Job: take a belt's drive into the strain-wave gear that bends a robot's wrist. All levels are in mm outward from the gear's input face.

- Gear input: 24 across, with a central pilot hole 8 across and 2.5 deep, and three M3 threads on a 15 circle.
- The gear sits behind a forearm wall. The way through is a 24.1 mm bore in the gear's fixed output up to 1, then a 26 mm hole in the wall that ends at 9.5.
- Belt: T2.5, 10 wide, running from 12 to 22. The motor's pulley has 40 teeth and flanges; the reduction wanted here is 1.2:1.
- A cover closes the space at 27.
- Up to 0.83 N·m and 4,040 rpm, dry, behind a gasket.
- It must come off from outside, with the gear left in place.
- 1,000 a year.

The belt runs outside the wall and the gear sits inside it, so the pulley is a toothed disc on a long hub. It is turned from 6061-T6 bar, drilled, hobbed and anodised. Aluminium keeps the spinning mass down, and anodising hardens the teeth against belt wear.

A ratio of 1.2 to a 40-tooth pulley gives 48 teeth, 37.7 across. The toothed part is 11 wide, half a millimetre more than the belt on each side. It has no flanges, because the motor's pulley already guides the belt.

The hub is 23 across and 11.5 long, with 1.5 mm of air in the wall's hole and 0.55 mm in the gear's bore. A spigot, 8 across and 2 long, centres it on the gear.

Three M3 screws go in from the outer face through the full length. Their heads lie in 3.5 deep recesses, clear of the cover.

CAD program (CadQuery, mm):

```python
"""J5 pulley. z points outward, and the gear's input face, from which the brief counts its levels, lies at z = 58.5 (-J5_HUB)."""

import math
import cadquery as cq

LEAD = 0.3
PLAY = 0.04  # comes off a shaft or pilot that slides in
CLEARANCE = {3: 3.4, 4: 4.5, 5: 5.5, 6: 6.6, 8: 9, 10: 11}
COUNTERBORE = {3: 6, 4: 8, 5: 10, 6: 11}


def polar(radius, angle):
    return (radius * math.cos(math.radians(angle)), radius * math.sin(math.radians(angle)))


J5_HUB = -58.5
J5_HUB_D = 24
BELT_PITCH = 2.5
BELT_WIDTH = 10
J5_BELT = (40, 48)


def pulley_d(count):
    """Outside diameter of a T2.5 pulley."""
    return round(count * BELT_PITCH / math.pi - 0.53, 1)


def tooth_gaps(module, count, start, end, beyond=0.5):
    """Hobbed as involute gaps of the belt's pitch, of 20 degrees, with a tooth on +x; the tips run on beyond the blank."""
    angle = math.radians(20)
    pitch, outside = module * count, pulley_d(count)
    shift = (outside / module - count - 2) / 2
    base = pitch / 2 * math.cos(angle)
    root = pitch / 2 + module * (shift - 1.25)
    tip = outside / 2 + beyond * module / 2
    thick = module * (math.pi / 2 + 2 * shift * math.tan(angle))

    def half(radius):
        press = math.acos(min(base / radius, 1))
        return math.degrees(thick / pitch + math.tan(angle) - angle - math.tan(press) + press)

    foot = max(base, root + 0.3 * module)
    flank = [foot, foot + 0.4 * (tip - foot), tip]
    toe = min(half(foot) + math.degrees(0.2 * module / root), 0.95 * 180 / count)

    gaps = cq.Workplane("XY", origin=(0, 0, start)).circle(outside / 2 + module).moveTo(*polar(root, -toe))
    for k in range(count):
        at = 360 * k / count
        rising = [polar(r, at - half(r)) for r in flank]
        falling = [polar(r, at + half(r)) for r in flank[::-1]]
        gaps = (
            gaps.lineTo(*rising[0])
            .threePointArc(rising[1], rising[2])
            .lineTo(*falling[0])
            .threePointArc(falling[1], falling[2])
            .lineTo(*polar(root, at + toe))
        )
        if k < count - 1:
            gaps = gaps.lineTo(*polar(root, at + 360 / count - toe))
    return gaps.close().extrude(end - start)


BELT_PLANE = 70.5  # inner edge of the wrist belts
PULLEY_INSIDE, PULLEY_HEADS, PULLEY_OUTSIDE = BELT_PLANE - 0.5, 77.5, BELT_PLANE + BELT_WIDTH + 0.5

pilot_r = (8 - PLAY) / 2
hub_r = (J5_HUB_D - 1) / 2
pulley_r = pulley_d(J5_BELT[1]) / 2

# Turned blank, with its corners broken
pulley = (
    cq.Workplane("XZ")
    .polyline([
        (0, -J5_HUB - 2),
        (pilot_r - LEAD, -J5_HUB - 2),
        (pilot_r, -J5_HUB - 2 + LEAD),
        (pilot_r, -J5_HUB),
        (hub_r - LEAD, -J5_HUB),
        (hub_r, -J5_HUB + LEAD),
        (hub_r, PULLEY_INSIDE),
        (pulley_r - LEAD, PULLEY_INSIDE),
        (pulley_r, PULLEY_INSIDE + LEAD),
        (pulley_r, PULLEY_OUTSIDE - LEAD),
        (pulley_r - LEAD, PULLEY_OUTSIDE),
        (0, PULLEY_OUTSIDE),
    ])
    .close()
    .revolve(360, (0, 0, 0), (0, 1, 0))
)

# Screws and their recesses
pulley = (
    pulley.faces(">Z")
    .workplane(origin=(0, 0, 0))
    .polarArray(15 / 2, 0, 360, 3)
    .cboreHole(CLEARANCE[3], COUNTERBORE[3], PULLEY_OUTSIDE - PULLEY_HEADS)
)

# Belt teeth
result = pulley.cut(tooth_gaps(0.8, J5_BELT[1], PULLEY_INSIDE, PULLEY_OUTSIDE))
```
